A guided air cylinder pushes its tool through this plate, which ties one piston rod and two guide rods together. Datum: the centre of the tool face, x across, rods behind.

- Piston rod, 9.98 mm, at x 0; guide rods, 11.99 mm, at x ±32. Each has an M6 thread, 15 deep, in its end.
- The guide rods take their line from their own bushings, which may lie up to 0.1 mm off.
- Tool: four M6 on 78 × 26 and two 4 mm pins at x ±17. Nothing may stand out of the tool face.
- End-stop blow of 2.5 kN at the centre, carried by the tool screws; 100 N sideways.
- Stay inside the 93 × 42 outline of the body behind, and within 12 mm of thickness.
- Indoor use; 3,000 a year.

The blow sets the thickness. Over 78 mm it bends the plate with 2,500 × 78 / 4 = 48.8 N m. At 9 mm, with 27 mm of width left beside the centre counterbore, that is 134 MPa, which S235 carries.

A laser-cut blank is drilled, then milled to 91 × 38 on a fixture that locates by the pin holes, and ground and nickel plated. The pin holes are made 4.02 mm, because the coat closes them.

The guide rods must settle before they are clamped. Each gets a 12.2 mm pocket, 1.5 deep, and a 6.6 mm screw hole. On the tool side a flat 13 mm seat lets a 12 mm wafer head move with the rod. At 4.1 deep it hides a 3.5 mm head and leaves 3.4 mm of plate to clamp. The centre screw is a normal cap screw in an 11 mm counterbore, 6.3 deep.

The model, in build123d:

```python
"""Tool plate. The tool face lies at z = 0, the rods stand toward -Z."""

from build123d import *

EDGE, BREAK = 0.5, 0.3  # lead-in chamfer; broken edge
M6 = 6
M6_CLEAR = 6.6
M6_MOUTH = 6.8
GUIDE_Y = 32
DOWEL_D, DOWEL_Y, DOWEL_MOUTH = 4.02, 17, 4.8  # the coat closes them to 4 H7, for ISO 2338 pins
PLATE_W = 91
PLATE_H = 38
PLATE_T = 9
TOOL_HOLES = (78, 26)
CENTRE_CBORE_D, CENTRE_CBORE_DEPTH = 11, 6.3
GUIDE_CBORE_D, GUIDE_CBORE_DEPTH = 13, 4.1  # a flat seat, on which the screw's head follows its rod, depth
GUIDE_POCKET_D, GUIDE_POCKET = 12.2, 1.5  # loose, so that the bushings align each rod before it is clamped
MARK_D, MARK_Y = 1.6, -13  # a shallow spot below the centre screw
ON_BASE = (Align.CENTER, Align.CENTER, Align.MIN)


def half_section(*corners):
    """A sketch through (diameter, z) corners, to be revolved about Z."""
    with BuildSketch(Plane.XZ) as section:
        with BuildLine():
            Polyline([(d / 2, z) for d, z in corners], close=True)
        make_face()
    return section.sketch


def seat_section(d, depth, lead):
    """The half section of a flat-bottomed seat that runs along +Z from its chamfered mouth."""
    return half_section((0, 0), (d + 2 * lead, 0), (d, lead), (d, depth), (0, depth))


back = Plane((0, 0, -PLATE_T), x_dir=(1, 0, 0), z_dir=(0, 0, -1))
with BuildPart() as plate:
    with BuildSketch() as outline:
        Rectangle(PLATE_W, PLATE_H)
        chamfer(outline.vertices(), EDGE)
    extrude(amount=-PLATE_T)
    chamfer(plate.edges().filter_by(Plane.XY), EDGE)
    # Seats of the three rod screws
    CounterSinkHole(CENTRE_CBORE_D / 2, CENTRE_CBORE_D / 2 + EDGE, CENTRE_CBORE_DEPTH, 90)
    Hole(M6_CLEAR / 2)
    with GridLocations(2 * GUIDE_Y, 0, 2, 1):
        Hole(M6_CLEAR / 2)
    for x in (GUIDE_Y, -GUIDE_Y):
        guide = Axis((x, 0, 0), (0, 0, 1))
        revolve(Pos(x, 0, 0) * Rot(180, 0, 0) * seat_section(GUIDE_CBORE_D, GUIDE_CBORE_DEPTH, EDGE), guide, mode=Mode.SUBTRACT)
        revolve(Pos(x, 0, -PLATE_T) * seat_section(GUIDE_POCKET_D, GUIDE_POCKET, BREAK), guide, mode=Mode.SUBTRACT)
    # Threads and dowel holes for the tool
    with Locations(Plane.XY, back), GridLocations(*TOOL_HOLES, 2, 2):
        CounterSinkHole(M6 / 2, M6_MOUTH / 2, PLATE_T, 90)
    with GridLocations(2 * DOWEL_Y, 0, 2, 1):
        CounterSinkHole(DOWEL_D / 2, DOWEL_MOUTH / 2, PLATE_T, 90)
    with Locations((0, MARK_Y, -MARK_D / 2)):
        Cone(0, MARK_D / 2, MARK_D / 2, align=ON_BASE, mode=Mode.SUBTRACT)

result = plate.part
```
